The outer side of a small robot's thigh: it joins the hip servo's output to the knee servo's, and a cross bar between them.

- Hip and knee axes are parallel, 35 mm apart. Heights below are from the top of the servos' domes.
- On each axis is a plastic horn: hub 7 mm across, from 0.3 to 4.1 mm; one arm 9 mm long, 5.6 mm wide tapering to 4.6 mm, from 2.7 to 4.1 mm. The two arms can point either way along the link.
- Each horn's centre screw has a 3.8 mm head and must be reachable from outside.
- The cross bar, 12 × 5 mm, is centred 18 mm from the hip axis. Its end face is at 3.4 mm, with 0.3 mm chamfers on the two edges that run across the link, and has two pilots 7.5 mm apart across the link. Its M2 × 5 screws need 3.4 mm of thread.
- Either servo can stall at 0.15 N m.
- Two are needed a year, for indoor use.

Each horn should drive by its arm, not by friction, so I sink it in a pocket of its own shape, 3.5 mm deep with 0.15 mm of play all round, and glue it. The arms point toward each other along the shank. A 4.4 mm hole in each pocket's floor lets a screwdriver through.

The link is 4.4 mm thick, which leaves a 0.9 mm floor under the horns. The bar is let into a notch 5.2 mm wide, whose sides take the torque while the screws only clamp. What remains there is 1.6 mm, as the 5 mm screws ask.

That is the weakest section: 12 × 1.6 mm less two 2.3 mm holes, about 20 mm³ in bending. At stall it sees 150 / 20 = 7.5 MPa, little for PLA along its layers. The notch is rounded at its root.

So it prints flat, outer face down: the layers run along the link and the pockets face up.

The model, in CadQuery:

```python
"""Thigh horn link. The hip axis is at x = 0, the knee axis at x = 35.
z = 0 is the inner face, 0.6 mm above the tops of the servos' domes, and z points outward.
HORN_Z and HORN_LINK_Z count from the servos' backs, 26 mm below those tops."""

import cadquery as cq

THIGH = 35
HORN_Z = 26.3
HORN_H = 3.8
HORN_HUB_D = 7
HORN_REACH, HORN_ROOT_W, HORN_TIP_W = 9, 5.6, 4.6      # the arm is clipped to this reach
HORN_SEAT_D = 4.4
CLEAR = 2.3
FIT, LEAD_IN = 0.3, 0.3         # play in a pocket; chamfer at its mouth
SLIP = 0.2                      # play of a printed fit that a finger pushes home
HOLE_PITCH = 7.5
LINK_W = 12
LAP_T = 1.6
HORN_LINK_T = 4.4
HORN_LINK_Z = 26.6
BAR_T, THIGH_BAR_AT = 5, 18


def horn_pocket(depth, thickness):
    """The horn is glued in and drives by its arm; its screw is reached through the link"""
    play = FIT / 2
    hub, seat = HORN_HUB_D / 2 + play, HORN_SEAT_D / 2
    root, tip, reach = HORN_ROOT_W / 2 + play, HORN_TIP_W / 2 + play, HORN_REACH + play
    arm = (
        cq.Workplane("XY")
        .polyline([(0, -root), (reach, -tip), (reach, tip), (0, root)])
        .close()
        .extrude(depth)
    )
    return (
        cq.Workplane("XZ")
        .polyline([
            (0, 0), (hub + LEAD_IN, 0), (hub, LEAD_IN), (hub, depth),
            (seat, depth), (seat, thickness), (0, thickness),
        ])
        .close()
        .revolve(360, (0, 0, 0), (0, 1, 0))
        .union(arm)
    )


def lap_notch(at, floor):
    """The notch that the bar is let into, rounded at its root."""
    return (
        cq.Workplane("XY", origin=(at, 0, -1))
        .box(BAR_T + SLIP, 2 * LINK_W, floor + 1, centered=(True, True, False))
        .faces(">Z")
        .edges("|Y")
        .fillet(LEAD_IN)
    )


length = THIGH
bar_at = THIGH_BAR_AT

depth = HORN_Z + HORN_H - HORN_LINK_Z
pocket = horn_pocket(depth, HORN_LINK_T)

link = (
    cq.Workplane("XY")
    .center(length / 2, 0)
    .slot2D(length + LINK_W, LINK_W)
    .extrude(HORN_LINK_T)
    .faces(">Z")
    .edges()
    .chamfer(0.4)
    .cut(lap_notch(bar_at, HORN_LINK_T - LAP_T))
    .faces(">Z")
    .workplane(origin=(bar_at, 0, 0))
    .rarray(1, HOLE_PITCH, 1, 2)
    .hole(CLEAR)
    .cut(pocket)
    .cut(pocket.rotate((0, 0, 0), (0, 0, 1), 180).translate((length, 0, 0)))
)

result = link
```
